Torque from a servo's second gear pin reaches its third through this wheel, 2.3 N m at rare stalls and 214 rpm at most. It sits on 11 pinion teeth (module 0.5, shifted out 0.4) that are turned down to 6 mm across for 3.4 mm above a shoulder, the top 0.3 mm tapered, and it meshes with an 11-tooth pinion of module 0.4, shifted out 0.4, at 20 degrees, 10.4 mm away. From that shoulder, another gear's face lies 0.3 below and a bearing 3.7 above, and a shaft leaves a radius of 8.75 mm free; the yearly need is 1,500, running in grease.

At 10.4 mm centres and module 0.4 the wheel has 41 teeth. It fills the 3.4 mm seat, which keeps 0.3 mm to the parts above and below. The tooth force at stall is 2.3 / 0.0082 = 280 N, so I use case-hardened 16MnCr5, hobbed.

The hole has the form of the pinion's teeth and is 0.016 mm tight. The torque passes by shape; the press and a retaining compound keep the wheel from working loose. The taper on the pinion's teeth leads it on; the small chamfer on the lower face, 5.5 mm across, only breaks the hole's inner edges.

The flanks are not ground after hardening, so the mesh needs room. The teeth are 0.05 thin, taken here because the small pinion has less tip to give. With thinner teeth the tips could touch the pinion's roots first if the centres close, so the addendum is 0.9 module. The wheel is then 16.8 across and clears the shaft by 0.35.

The model, in FreeCAD:

```python
"""Third wheel. Z runs up along the gear pin; the shoulder under the wheel is at Z = 7.6."""

import math
import FreeCAD as App
import Part
from FreeCAD import Vector


class Gear:
    def __init__(self, module, teeth, shift, backlash, addendum=1):
        self.module = module
        self.teeth = teeth
        self.shift = shift
        self.backlash = backlash
        self.addendum = addendum


EDGE_BREAK = 0.15
PRESSURE_ANGLE = 20
ROOT_FILLET = 0.25  # modules
SHIFT = 0.4
WHEEL_BACKLASH = 0.05  # for flanks that are hardened and not ground; it comes off the wheels, so that the pinions keep their tip land
WHEEL_ADDENDUM = 0.9  # modules; the wheels' tips stay clear of the pinions' roots when the centres close
WHEEL_3 = Gear(0.4, 41, -SHIFT, WHEEL_BACKLASH, WHEEL_ADDENDUM)
PINION_3 = Gear(0.5, 11, SHIFT, 0.01)
WHEEL_3_Z = (7.6, 11)
SEAT_3_D = 6
SEAT_PRESS = 0.016


def polar(radius, degrees):
    return Vector(radius * math.cos(math.radians(degrees)), radius * math.sin(math.radians(degrees)), 0)


def tip_d(gear):
    return gear.module * (gear.teeth + 2 * gear.addendum + 2 * gear.shift)


def root_d(gear):
    return gear.module * (gear.teeth - 2.5 + 2 * gear.shift)


def flank(gear, outside_d, count):
    """(radius, half the tooth's angle) along the involute, from the root fillet to the tip."""
    pressure = math.radians(PRESSURE_ANGLE)
    pitch_r = gear.module * gear.teeth / 2
    base_r = pitch_r * math.cos(pressure)
    thickness = gear.module * (math.pi / 2 + 2 * gear.shift * math.tan(pressure)) - gear.backlash
    start = max(base_r, root_d(gear) / 2 + ROOT_FILLET * gear.module)
    points = []
    for k in range(count):
        radius = start + (outside_d / 2 - start) * (k / (count - 1)) ** 1.5
        angle = math.acos(min(base_r / radius, 1))
        points.append((radius, math.degrees(thickness / (2 * pitch_r) + math.tan(pressure) - pressure - math.tan(angle) + angle)))
    return points


def gear_outline(gear, outside_d):
    """Involute teeth, the first on +X."""
    side = flank(gear, outside_d, 5)
    root_r, step, fillet_r = root_d(gear) / 2, 360 / gear.teeth, ROOT_FILLET * gear.module
    (start_r, foot), (tip_r, land) = side[0], side[-1]
    toe = math.degrees(fillet_r / root_r)
    sides = []
    for way in (-1, 1):
        curve = Part.BSplineCurve()
        curve.interpolate([polar(radius, way * half) for radius, half in side[::-way]])
        bend = [polar(start_r, way * foot), polar(root_r + 0.3 * (start_r - root_r), way * (foot + 0.4 * toe)), polar(root_r, way * (foot + toe))]
        fillet = Part.Arc(*bend[::way])
        sides.append([curve.toShape(), fillet.toShape()][::way])
    tip = Part.Arc(polar(tip_r, -land), polar(tip_r, 0), polar(tip_r, land)).toShape()
    root = Part.Arc(polar(root_r, foot + toe), polar(root_r, step / 2), polar(root_r, step - foot - toe)).toShape()
    tooth = sides[0] + [tip] + sides[1] + [root]
    return Part.Wire([edge.rotated(Vector(0, 0, 0), Vector(0, 0, 1), k * step) for k in range(gear.teeth) for edge in tooth])


def seat_points(pinion, seat_d):
    """The corners of a wheel's broached hole, which is pressed on its pinion's turned-down teeth."""
    side = [(radius, half - math.degrees(SEAT_PRESS / 4 / radius)) for radius, half in flank(pinion, seat_d - SEAT_PRESS, 3)]
    tooth = [(radius, -half) for radius, half in side] + side[::-1]
    return [polar(radius, k * 360 / pinion.teeth + half) for k in range(pinion.teeth) for radius, half in tooth]


def seat_bore(pinion, seat_d):
    """The least diameter of that hole."""
    return 2 * flank(pinion, seat_d, 2)[0][0]


gear = WHEEL_3
span = WHEEL_3_Z
pinion = PINION_3
seat_d = SEAT_3_D

base = Vector(0, 0, span[0])
height = Vector(0, 0, span[1] - span[0])

wheel = Part.Face(gear_outline(gear, tip_d(gear))).translated(base).extrude(height)

corners = seat_points(pinion, seat_d)
seat = Part.Face(Part.makePolygon(corners + corners[:1])).translated(base).extrude(height)
wheel = wheel.cut(seat)

bore_r = seat_bore(pinion, seat_d) / 2
wheel = wheel.cut(Part.makeCone(bore_r + EDGE_BREAK, bore_r - EDGE_BREAK, 2 * EDGE_BREAK, base))

result = wheel
Part.show(result)
```
